- Covers the backs of six 3 mm lamps in a finger's root cup, keeps them pressed forward and shuts out light.
- Datum: the cup's back face z = 0, with this part behind it (-z); y toward the finger's back.
- Cup outline: radius 9.2 mm about y = 0.5, flanks at x = ±9.2, edge at y = -9.6. It has 2.3 mm holes, 2.6 deep, at (±3.3, -4.8).
- Lamps at (±3.2, 4.9), (±5.4, -0.4) and (±6.9, -6.9), with 0.5 mm legs 2.54 mm apart: along x in the first pair, along y in the others.
- A 5 x 2.5 mm connector with a 1.2 x 0.5 mm rib sits on each pair of legs and must fit one way round only.
- A 6 mm air tube passes the centre.
- A palm lug, 9 mm wide and below y = -5, has its face at z = -1.5. A 2.2 mm screw passes it at (0, -7.3) into the cup.
- The socket leaves 4.7 mm behind the cup.
- Fifty per year.

This must be opaque, so it is black PA12. Powder printing makes the six keyed pockets without tools.

A plate 1.5 mm thick fills the gap between cup and lug, so the root screw clamps it directly. Behind the plate a 3 mm shroud carries the pockets. They have 0.15 mm of play at their walls, and the rib of a reversed connector meets a wall. The shroud is cut away on the palm side, where the lug comes in. The cut is 9.8 mm wide, which clears the lug by 0.4 mm on each side and leaves each of the two lowest pockets a 0.6 mm inner wall. Without this wall a reversed connector, which overlaps the outer wall by just 0.35 mm, would slip in when pushed that far inward. With it the connector can move only 0.15 mm, and 0.2 mm of overlap remains. The rib's 1.5 mm slot runs right through the inner wall, since it would otherwise end in a skin of 0.1 mm, too thin to print. So thin a wall can bend: a connector that stops there must be turned round, not forced.

The outline is 0.1 mm inside the cup's, so that a small bonding error doesn't jam in the socket. Two 2 mm pins enter the cup's holes and locate it, and black epoxy holds it. The pins have only 0.3 mm of room, so an occasional hole may need easing by hand.

Leg holes are 1.2 mm, the air tube's hole 6.3 mm and the screw's 2.5 mm. Pockets face upward in the print.

The part in CadQuery (millimetres):

```python
"""Lamp keeper."""

import cadquery as cq

SIDES = (1, -1)
ROOT = 12  # length in the socket
CUP_R, CUP_LOW, CUP_CORNER_R, CUP_EDGE = 9.2, -9.6, 1, 0.4
KEEPER_T, SHROUD_H, LEG_HOLE, KEEPER_INSET, POCKET_PLAY = 1.5, 3, 1.2, 0.1, 0.15
PILOTS, PILOT_D, PILOT_L = [(side * 3.3, -4.8) for side in SIDES], 2, 2  # two pins of the keeper
ROOT_SCREW_Y = -7.3
STUB_D = 6
SLEEVE_Y = 0.5
GUIDES = {"top": (3.2, 4.9), "middle": (5.4, -0.4), "bottom": (6.9, -6.9)}  # x and y of the lamps, each in line with a light guide in the cup
LEAD_TURN = {"top": 0, "middle": -90, "bottom": 90}  # how the lamps' legs stand
PIN_PITCH = 2.54
HOUSING = (5, 2.5, 14)
HOUSING_RIB = (1.2, 0.5)
LUG_W, LUG_PLAY, LUG_HOLE = 9, 0.4, 2.5  # the palm's lug, and the room on each side of it


def cup_section(plane, grow=0):
    """Round on the back and square on the palm side, so that it fits its socket one way only."""
    r, low, corner = CUP_R + grow, CUP_LOW - grow, CUP_CORNER_R + grow
    return (
        plane.moveTo(r, SLEEVE_Y)
        .threePointArc((0, SLEEVE_Y + r), (-r, SLEEVE_Y))
        .lineTo(-r, low + corner)
        .tangentArcPoint((corner, -corner))
        .lineTo(r - corner, low)
        .tangentArcPoint((corner, corner))
        .close()
    )


def lamp_places(side):
    """The three lamps on one side of a root, the lowest first."""
    return [
        cq.Location(cq.Vector(side * x, y, -ROOT), cq.Vector(0, 0, 1), side * LEAD_TURN[level])
        for level, (x, y) in reversed(list(GUIDES.items()))
    ]


LAMP_PLACES = [place for side in SIDES for place in lamp_places(side)]


def make_lamp_pocket(play=0):
    """Room for a two-way housing with its polarising rib, and for the lamp's legs."""
    rib_l = HOUSING[1] / 2 + HOUSING_RIB[1] + play
    floor = cq.Workplane("XY", origin=(0, 0, -KEEPER_T))
    housing = floor.rect(HOUSING[0] + 2 * play, HOUSING[1] + 2 * play).extrude(-SHROUD_H)
    rib = floor.center(0, rib_l / 2).rect(HOUSING_RIB[0] + 2 * play, rib_l).extrude(-SHROUD_H)
    legs = (
        cq.Workplane("XY")
        .pushPoints([(side * PIN_PITCH / 2, 0) for side in SIDES])
        .circle(LEG_HOLE / 2)
        .extrude(-KEEPER_T - SHROUD_H)
    )
    return housing.union(rib).union(legs)


def make_lamp_keeper():
    """Bonded behind the cup with black epoxy; two pins locate it. It holds the lamps' domes against the soft light guides in the cup
    and covers the lamps' backs; each pocket takes a housing one way round only.
    The cup's back face, z = 0 in the brief, is at z = -ROOT = -12 here."""
    x, y = GUIDES["bottom"]
    front = cq.Workplane("XY", origin=(0, 0, -ROOT))
    floor = cq.Workplane("XY", origin=(0, 0, -ROOT - KEEPER_T))

    keeper = cup_section(front, -KEEPER_INSET).extrude(-KEEPER_T - SHROUD_H)
    keeper = keeper.faces("<Z").edges().chamfer(CUP_EDGE)
    pins = front.pushPoints(PILOTS).circle(PILOT_D / 2).extrude(PILOT_L)
    keeper = keeper.union(pins).faces(">Z").edges().chamfer(CUP_EDGE)

    pocket = make_lamp_pocket(POCKET_PLAY).val()
    for place in LAMP_PLACES:
        keeper = keeper.cut(cq.Workplane(obj=pocket.moved(place)))

    lug_top = y + HOUSING[0] / 2 + POCKET_PLAY
    lug = floor.center(0, lug_top - CUP_R / 2).rect(LUG_W + 2 * LUG_PLAY, CUP_R).extrude(-SHROUD_H)
    # the lowest ribs' slots run through the inner walls
    slots = floor.center(0, y).rect(2 * x, HOUSING_RIB[0] + 2 * POCKET_PLAY).extrude(-SHROUD_H)
    stub = front.circle(STUB_D / 2 + POCKET_PLAY).extrude(-KEEPER_T - SHROUD_H)
    screw = front.center(0, ROOT_SCREW_Y).circle(LUG_HOLE / 2).extrude(-KEEPER_T)
    return keeper.cut(lug).cut(slots).cut(stub).cut(screw)


result = make_lamp_keeper()
```
